- Main bar of the stand under a desktop robot arm that stands loose on a table. Datum: the arm's vertical axis at table level, X forward, Z up.
- A base plate lies on it at z = 21.5 and covers it to 71 mm each way. Two M4 screws come down through the plate at (60, 10) and (-60, -10).
- Two side legs, 20 mm high, butt against it at y = ±20.
- Rubber strips, 1.5 mm thick, go underneath at both ends. Each has a rib with a 5 mm neck, 1.8 mm high, and a 7 mm head.
- Against tipping it must reach at least 240 mm ahead of the axis and 155 mm behind. Table room is 480 mm, with a 3 mm cover on each end.
- Worst load: the arm leans forward and puts its whole weight, 52 N, on the front end.
- 100 a year, indoors.

The screws and the strips both want something to hold on to along the bar, above and below. Slotted 20 x 40 profile in 6063-T6 has that on every side, so the bar is only sawn to length and needs no drilling.

Laid flat, it fills the 40 mm between the legs and is as high as they are. Its two upper slots lie at y = ±10, just under the screws, and take sliding nuts. The lower slots have a 5 mm mouth with 1.8 mm lips, which the strips' ribs fit.

At 425 mm it gives 256.5 mm ahead of the axis and 168.5 mm behind, and 431 mm with the end covers. The front end bends it with 52 N x 185 mm = 9.6 N m at the plate's edge. Counting only the 1.8 mm upper and lower skins, the section modulus is about 890 mm³, so the stress stays near 11 MPa. The 4.3 mm core holes take the pins of push-in covers.

The part in build123d (millimetres):

```python
"""Long bar. X runs forward from its rear end, which lies 168.5 behind the arm's axis; Z = 0 is its mid-height, 11.5 above the table."""

from build123d import *

CELL, CELL_R, CORE_D = 20, 1.5, 4.3
SLOT_W, SLOT_LIP, SLOT_DEEP = 5, 1.8, 6.3
BAR_L = 425
CUT = Mode.SUBTRACT


def profile_section(cells):
    """Corners of the slotted profile, one or two cells wide: outline (with corner radii) and its middle void."""
    half, lip = CELL / 2, CELL / 2 - SLOT_LIP
    flank = [(SLOT_W / 2, half), (SLOT_W / 2, lip), (5.5, lip), (5.5, 6.3), (2.9, half - SLOT_DEEP)]
    slot = flank + [(-x, y) for x, y in flank[::-1]]
    centres = [CELL * (k - (cells - 1) / 2) for k in range(cells)]
    top = [(cells * half, half, CELL_R)] + [(x + c, y) for c in centres[::-1] for x, y in slot] + [(-cells * half, half, CELL_R)]
    upper = top + [(centres[0] - y, x) for x, y in slot]
    void = [(6.3, -2.2), (6.3, 2.2), (2.9, 5.6), (2.9, lip), (-2.9, lip), (-2.9, 5.6)]
    return upper + [(-p[0], -p[1], *p[2:]) for p in upper], (void + [(-x, -y) for x, y in void]) * (cells > 1), centres


cells = 2
length = BAR_L

outline, void, centres = profile_section(cells)
with BuildPart() as bar:
    with BuildSketch(Plane.YZ) as section:
        Polygon(*[p[:2] for p in outline], align=None)
        fillet([v for v in section.vertices() if abs(v.X) > cells * CELL / 2 - 0.1 and abs(v.Y) > CELL / 2 - 0.1], CELL_R)
        if void:
            Polygon(*void, align=None, mode=CUT)
        with Locations(*[(c, 0) for c in centres]):
            Circle(CORE_D / 2, mode=CUT)
    extrude(amount=length)

result = bar.part
```
